One left rear fender is wanted for a model buggy, to cover the tyre from just ahead of its top round to the back.

Datum: x from the car's centreline, y backward and z up from the rear axle.

1. Tyre: radius 65 mm, from x = 76 to 146. A rib on each sidewall, 52 mm from the axle, stands out 0.7 mm further.
2. Mount: a flat pad on the axle housing, top at z = 8, from x = 58 to 70 and y = 2 to 27. Two 2.9 x 13 mm screws come from below at x = 64, y = 12 and 22, through 4 mm of pad. Pad and wheel rise together by 25 mm. The housing's tube, 16 mm across, runs along the axle to x = 104. The motor rides with them: 36 mm across and centred on y = -17, z = 37, it reaches x = 62, and its terminals x = 68.
3. The car's body reaches out to x = 61 above and ahead of the pad and does not move with it.
4. Overall width of the car: at most 350 mm.
5. Load: 30 N inward on the outer edge, at x = 148, y = 0, z = 63.
6. In the body's colour.

Because the pad moves with the wheel, the shell can sit close: 8 mm over the tread and 2.8 mm beside the rib on the tyre's inner face. It is 2 mm thick and domed, and runs from 17° ahead of the top to 5° below the axle at the back. Its outermost edge is at x = 150.5, or 301 mm over a pair.

Everything hangs on one side, so the inner wall does the work. From the load down to the top of the foot is 43 mm. The wall is doubled to 4 mm there over about 39 mm of length: 30 x 43 / 104 = 12 MPa, before two gussets help.

The foot is 12 mm tall, so each screw has 9 mm of thread. The knock tips it about its inner edge, 6 mm from the screws, and pulls each with 30 x 55 / 6 / 2 = 138 N.

A domed shell with a solid foot is a simple PA12 powder print; paint follows.

The model, in build123d:

```python
"""Left fender. Here y counts from the front axle and z from the ground; the rear axle is at y = 302, z = 65."""

import math
from collections import namedtuple
from build123d import *

CUT = Mode.SUBTRACT
HANGING = (Align.CENTER, Align.CENTER, Align.MAX)
LEFT = (1, 0, 0)
RIGHT = (-1, 0, 0)
UP = (0, 0, 1)
DOWN = (0, 0, -1)
SIDES = (1, -1)
SKIN = 2
PILOT = 2.3


def polar(centre, radius, angle):
    return centre[0] + radius * math.cos(math.radians(angle)), centre[1] + radius * math.sin(math.radians(angle))


def facing(point, way, across=None):
    """A place whose z axis points along way."""
    return Location(Plane(origin=point, x_dir=across, z_dir=way))


def pairs(points, way):
    """Places on the left side, each followed by its twin on the right."""
    return [facing((s * x, y, z), way) for x, y, z in points for s in SIDES]


Wheel = namedtuple("Wheel", "radius width seat rows pitch")
REAR_WHEEL = Wheel(65, 70, 40, 44, 9.5)
WHEELBASE = 302
REAR_TRACK = 222
AXLE = (WHEELBASE, REAR_WHEEL.radius)
FENDER_X, FENDER_ARC, FENDER_PAD, FENDER_FOOT_T = 70.5, (-17, 95), 73, 12
FENDER_SCREWS = pairs([(64, y, FENDER_PAD - 4) for y in (314, 324)], DOWN)


def block(xs, ys, zs, mode=Mode.ADD):
    with Locations((min(xs), min(ys), min(zs))):
        Box(*(abs(b - a) for a, b in (xs, ys, zs)), align=Align.MIN, mode=mode)


def holes(places, d, depth):
    with Locations(*places):
        Cylinder(d / 2, depth, align=HANGING, mode=CUT)


def slab(plane, outline, span, mode=Mode.ADD, radius=0):
    """A polygon on Plane.XY, YZ or XZ, extruded over a span of the third coordinate."""
    with BuildSketch(plane.offset(span[0] * sum(plane.z_dir))) as sketch:
        Polygon(*outline, align=None)
        if radius:
            fillet(sketch.vertices(), radius)
    extrude(sketch.sketch, span[1] - span[0], dir=[abs(v) for v in plane.z_dir], mode=mode)


mid, (y, z), r = REAR_TRACK / 2, AXLE, REAR_WHEEL.radius
outside = 2 * mid - FENDER_X - SKIN
with BuildPart() as fender:
    for start, (out, inner) in ((FENDER_ARC[0], (0, SKIN)), (FENDER_ARC[0] - 1, (-1, SKIN + 0.5))):  # the shell, then the lip on its front edge
        with BuildSketch(Plane(origin=(0, y, z), x_dir=LEFT, z_dir=UP).rotated((90 - start, 0, 0))):
            with BuildLine():
                for t in (out, inner):
                    Line((FENDER_X + t, r - 9), (FENDER_X + t, r - 2))
                    Spline((FENDER_X + t, r - 2), (FENDER_X + 7 + t / 2, r + 5 - t), (mid, r + 10 - t), (outside - 8 - t / 2, r + 4.5 - t), (outside - t, r - 4), tangents=((0, 1), (0, -1)), tangent_scalars=(0.8, 0.8))
                Line((FENDER_X + out, r - 9), (FENDER_X + inner, r - 9))
                Line((outside - out, r - 4), (outside - inner, r - 4))
            make_face()
        revolve(axis=Axis((0, y, z), RIGHT), revolution_arc=3 if out else FENDER_ARC[1] - start)
    rim = [polar(AXLE, r - 7, 90 - FENDER_ARC[0] - 1 - k * (FENDER_ARC[1] - FENDER_ARC[0] - 2) / 8) for k in range(9)]
    slab(Plane.YZ, [*rim, (y + 27, FENDER_PAD), (y - 6, FENDER_PAD + 0.5)], (FENDER_X, FENDER_X + SKIN))  # inner wall
    block((58, FENDER_X + 1), (y + 4.5, y + 27), (FENDER_PAD, FENDER_PAD + FENDER_FOOT_T))
    for rib in (4.5, 25):  # gussets
        slab(Plane.XZ, [(58, FENDER_PAD + FENDER_FOOT_T), (FENDER_X, FENDER_PAD + FENDER_FOOT_T), (FENDER_X, FENDER_PAD + 42), (FENDER_X - 3, FENDER_PAD + 40)], (y + rib, y + rib + SKIN))
    slab(Plane.YZ, [(y + 4.5, FENDER_PAD + 3), (y + 27, FENDER_PAD + 3), (y + 45, z + 12), (y + 27, z + 50), (y - 8, z + 55)], (FENDER_X - SKIN, FENDER_X))  # doubler
    holes(FENDER_SCREWS[::2], PILOT, 14.5)

result = fender.part
```
